Each side of a robot's forearm is open and needs a cover: a belt drive runs on one side, and a coil of cables moves on the other. One design should serve both sides, so that a hirer keeps a single spare. That makes 300 a year for 150 arms.

Datum is the wrist's swing axis where it meets the forearm's flat side, with x toward the tool. The side's edge is straight at x −142 and y ±39, with 10 mm corners. From x −30 it tapers to a 37 mm radius about the datum. M3 threads 7 mm deep stand at x −137.5, y ±25.5; x −36.5, y ±35.5; and x 33.7, y 0.

The pulleys reach 17 mm above the side, and the cables' sleeve on the other side 16.5 mm. On the belt's side a bearing cap lies round the datum: Ø67, 5 mm high, and cut flat at x 28.3. A strip of 1.5 mm closed-cell EPDM foam seals the joint and should end up 1 mm thick. Expect knocks and oil mist.

The forearm's side is symmetrical about its length, so one shell with the same five screws fits left and right. At 300 a year I print it in PA12 powder and paint it. A moulding tool would take years to pay back, and PA12 takes knocks without cracking.

The shell follows the forearm's edge and stands 24 mm high. Its side walls are 2.5 mm and its face 4 mm, which leaves 3 mm over the pulleys. A 2 mm face in a 20 mm shell would leave only 1 mm, and between the long walls it gives that much at 50 N at most, so a leaning hand or a knock would drive it onto a turning pulley. The side walls stand on foam and are too thin to clamp a 4 mm face. Merely propped over 73 mm, it gives 1 mm for each 120 N, so it takes about 360 N to reach a pulley. I ask the controller's programmer to allow for the 24 mm on both sides, because the controller keeps the forearm off the upper arm. A 9 mm radius round the outer edge sheds blows.

The screws sit in recesses that open outward, on solid pads whose seats are 6 mm above the forearm. M3 × 12 screws then have 6 mm of thread. Under each screw a Ø5.2 foot stands 1 mm proud of the rim. It lands on the metal and sets the foam's squeeze, provided that the fitter stops at 0.2 N m. That puts about 330 N on the foot's 12 mm², or 27 MPa. At 1 N m it would be 137 MPa, and PA12 yields at about 45.

Oil swells EPDM, so I ask the strip's designer for closed-cell NBR foam of the same 1.5 mm. The feet still set it to 1 mm, and the shell stays as it is.

The model, in CadQuery, doesn't include the foam strip:

```python
"""Forearm cover. x runs from the elbow's axis and z from the arm's middle plane, so the brief's datum is at (220, 0, 48)."""

import math
import cadquery as cq

FOREARM = 220
FOAM_SEATED = 1
FOOT_D = {2.5: 4.6, 3: 5.2}  # on a foam seal a cover stands on a foot round each screw, which sets the squeeze
CLEAR = {2.5: 2.9, 3: 3.4, 4: 4.5, 5: 5.5, 8: 9}
HAT17_HIGH = 25
J4_MOUNT = 53
J4_OUT = J4_MOUNT + HAT17_HIGH
FORE_HALF = 39
FORE_CORNER_R = 10
FORE_TAPER = 190
NOSE_R = 37
FORE_SIDE = 48
COVER_FACE = 72  # a 4 mm face, 3 mm clear of the pulleys, so that a leaning hand doesn't press it onto them
COVER_EDGE_R = 9
COVER_SEAT = 54
COVER_SCREWS = [(82.5, 25.5), (82.5, -25.5), (183.5, 35.5), (183.5, -35.5), (FOREARM + 33.7, 0)]


def polar(r, degrees, centre=(0, 0)):
    return (centre[0] + r * math.cos(math.radians(degrees)), centre[1] + r * math.sin(math.radians(degrees)))


WRIST_AT = (FOREARM, 0)


def rod(d, start, end, points):
    """Cylinders between two levels of z."""
    return cq.Workplane("XY", origin=(0, 0, start)).pushPoints(points).circle(d / 2).extrude(end - start)


def belt_line(wheels, level):
    """The outline of a band round wheels (x, y, r), taken anticlockwise."""
    runs = []
    for (x0, y0, r0), (x1, y1, r1) in zip(wheels, wheels[1:] + wheels[:1]):
        normal = math.degrees(math.atan2(y1 - y0, x1 - x0) - math.acos((r0 - r1) / math.hypot(x1 - x0, y1 - y0)))
        runs.append((polar(r0, normal, (x0, y0)), polar(r1, normal, (x1, y1))))
    outline = cq.Workplane("XY", origin=(0, 0, level)).moveTo(*runs[0][0])
    for (_, end), (following, _) in zip(runs, runs[1:] + runs[:1]):
        outline = outline.lineTo(*end).tangentArcPoint(following, relative=False)
    return outline.close()


def dome(outline, height, radius):
    """A cover's body: an outline drawn along z, with the far edge rounded."""
    return outline.extrude(height).faces(">Z").edges().fillet(radius)


def recessed(body, screws, seat_level, top, r):
    """A cover's body less the recesses of its screws: (point, direction in which it opens)."""
    for point, outward in screws:
        scallop = (
            cq.Workplane("XY", origin=(0, 0, seat_level))
            .pushPoints([polar(10, outward, point)])
            .slot2D(20 + 2 * r, 2 * r, outward)
            .extrude(top - seat_level)
        )
        body = body.cut(scallop)
    return body


def forearm_outline(level, inset=0):
    rear = J4_OUT + FORE_CORNER_R
    low, high = FORE_CORNER_R - FORE_HALF, FORE_HALF - FORE_CORNER_R
    corner_r = FORE_CORNER_R - inset
    return belt_line(
        [(rear, high, corner_r), (rear, low, corner_r), (FORE_TAPER, low, corner_r), (*WRIST_AT, NOSE_R - inset), (FORE_TAPER, high, corner_r)],
        level,
    )


COVER_RECESSES = list(zip(COVER_SCREWS, (180, 180, 90, -90, 0)))


def make_forearm_cover():
    """The blue cover; the same piece serves both sides."""
    rim, wall, screws = FORE_SIDE + FOAM_SEATED, 2.5, COVER_RECESSES
    body = dome(forearm_outline(rim), COVER_FACE - rim, COVER_EDGE_R)
    hollow = dome(forearm_outline(rim - 1, wall), COVER_FACE - 4 - (rim - 1), COVER_EDGE_R - wall)
    return (
        recessed(body, screws, COVER_SEAT, 80, 3.3)
        .cut(recessed(hollow, screws, 0, 80, 4.9))
        .union(rod(FOOT_D[3], FORE_SIDE, rim, COVER_SCREWS))
        .cut(rod(CLEAR[3], FORE_SIDE, COVER_SEAT, COVER_SCREWS))
    )


result = make_forearm_cover()
```
